A worker's platform slides up and down on four upright posts and is locked by spring plungers. This part guides one rear corner.

Heights count from the plunger's axis.
- The post is a 35 mm square tube. Bought plastic bushes, 41 mm square outside and 30 mm deep with a 3 mm flange, guide it at two levels.
- The plunger's 10 mm pin enters from the inner side, out of a threaded steel boss of 26 mm diameter.
- Two 40 mm square steel tubes of the platform join at +105 mm, one on the inner face and one on the front face.
- At the lowest setting a fixed spacer stands below. Nothing may reach lower than −140 mm.
- One corner may have to take the full 1,500 N.
- The platform is welded and painted. 80 corners of this kind are needed a year.

Bushes of 41 mm call for a tube with that inside, so a 45 × 45 × 2 mm square tube is the natural stock. In S235 it welds straight to the platform's tubes and to the plunger's boss. Only a saw cut and one drilled hole are needed.

It runs from −100 to +135 mm, 235 mm in all. The bushes at its ends then stand far apart for their play, which keeps the platform from tilting and jamming. The upper end passes the platform's tubes by 10 mm, which leaves room for the weld. The bushes go in after painting.

The hole for the pin is 11 mm, through the inner wall only, and lies 64 mm clear of the lower bush. With the hole taken off, about 310 mm² of wall remains, so 1,500 N makes 5 MPa along the tube. The wall bends far more at the boss. The pin rests on the post about 5 mm inside the middle of the sleeve's wall, so 1,500 N tilts the boss with 7.5 N m. Taken as a round plate of 41 mm, supported at its rim and with the boss as its stiff middle, the 2 mm wall sees about 100 MPa, against a yield of 235 MPa. That holds, but the wall must not be made thinner.

The model, in CadQuery:

```python
"""Rear sleeve. The origin lies in its middle, 17.5 mm above the plunger's axis; z is up, and +y is the inner side."""

import cadquery as cq

WIDE, HIGH, WALL, R = 45, 45, 2, 4  # the platform's sleeves
PLUNGER_Z = 1000
PLUNGER_PIN = 10
SLEEVE_Z = 900
REAR_SLEEVE_TOP = 1135


def box_tube(wide, high, wall, r, length):
    """A length of box section about the origin."""
    bore = (
        cq.Workplane("XY")
        .box(wide - 2 * wall, high - 2 * wall, length)
        .edges("|Z")
        .fillet(r - wall)
    )
    return cq.Workplane("XY").box(wide, high, length).edges("|Z").fillet(r).cut(bore)


sleeve_hole = (
    cq.Workplane("XZ", origin=(0, WIDE / 2, PLUNGER_Z - (SLEEVE_Z + REAR_SLEEVE_TOP) / 2))
    .circle((PLUNGER_PIN + 1) / 2)
    .extrude(WALL)
)

sleeve = box_tube(WIDE, HIGH, WALL, R, REAR_SLEEVE_TOP - SLEEVE_Z).cut(sleeve_hole)

result = sleeve
```
